A laser sensor of up to 0.5 kg has to hang in front of a slider, with its beam 227 mm from the slider's front face. The sensor is 75 mm long and 65 mm high, and its beam leaves 8 mm behind its front end. It bolts sideways to this piece with two M4 screws that reach 6 mm in. From the sensor's front lower corner they lie 7 mm back and 58 mm up, and 68 mm back and 7 mm up. The slider is 65 mm high and has a 2 mm deep groove, cut to suit this piece, with two M4 screws from behind, 10 and 55 mm up. Measured from the face that meets the sensor, other screw heads leave 9 mm of width there. Somebody may knock the sensor sideways with 100 N at the beam. Build 20 a year.

The knock sets the thickness, since the weight acts along the bar's stiff direction: 0.5 kg bends it about 0.001 mm.

A plain bar of 6061, 8 × 65 mm, reaches 235 mm from the slider's face, plus 2 mm in the groove. The knock gives 100 × 227 = 22,700 N·mm, or 33 MPa at the slider, and springs the tip about 2 mm. A 6 mm bar would spring nearly 5 mm, and would leave only 1 mm of metal beside the M4 threads in its end; 8 mm leaves 2 mm. The slider has no room for 10 mm.

The end threads are 12 mm deep. They are the weak place, because over half the thickness the knock pulls each screw with 2.8 kN, so this joint needs a test.

The full 65 mm height backs the whole sensor, whose two threads go right through. It is milled from flat bar, then drilled and tapped.

The model, in CadQuery:

```python
"""Arm."""

import cadquery as cq

PITCH = {3: 0.5, 4: 0.7, 5: 0.8, 6: 1, 8: 1.25}
TAP_DRILL = {3: 2.5, 4: 3.3, 5: 4.2, 6: 5, 8: 6.8}
SLIDER_H = 65
ARM_T, ARM_L, ARM_LET, ARM_SCREWS = 8, 235, 2, (10, 55)  # 235 from the slider's face to the front end puts the beam at 227
SENSOR_HOLES = [(7, 58), (68, 7)]


def tapped(body, plane, places, m, deep=None):
    """Threads at their major diameter; a blind one is drilled two pitches deeper."""
    body = body.copyWorkplane(plane).pushPoints(places).cskHole(m, m + 0.4, 90, deep)
    if deep:
        body = body.pushPoints(places).hole(TAP_DRILL[m], deep + 2 * PITCH[m])
    return body


arm = cq.Workplane("XY").box(ARM_T, ARM_L + ARM_LET, SLIDER_H, centered=False)

rear = cq.Workplane("ZX", origin=(0, ARM_L + ARM_LET, 0))
arm = tapped(arm, rear, [(z, ARM_T / 2) for z in ARM_SCREWS], 4, 12)

left = cq.Workplane("ZY")
arm = tapped(arm, left, [(z, y) for y, z in SENSOR_HOLES], 4)

result = arm
```
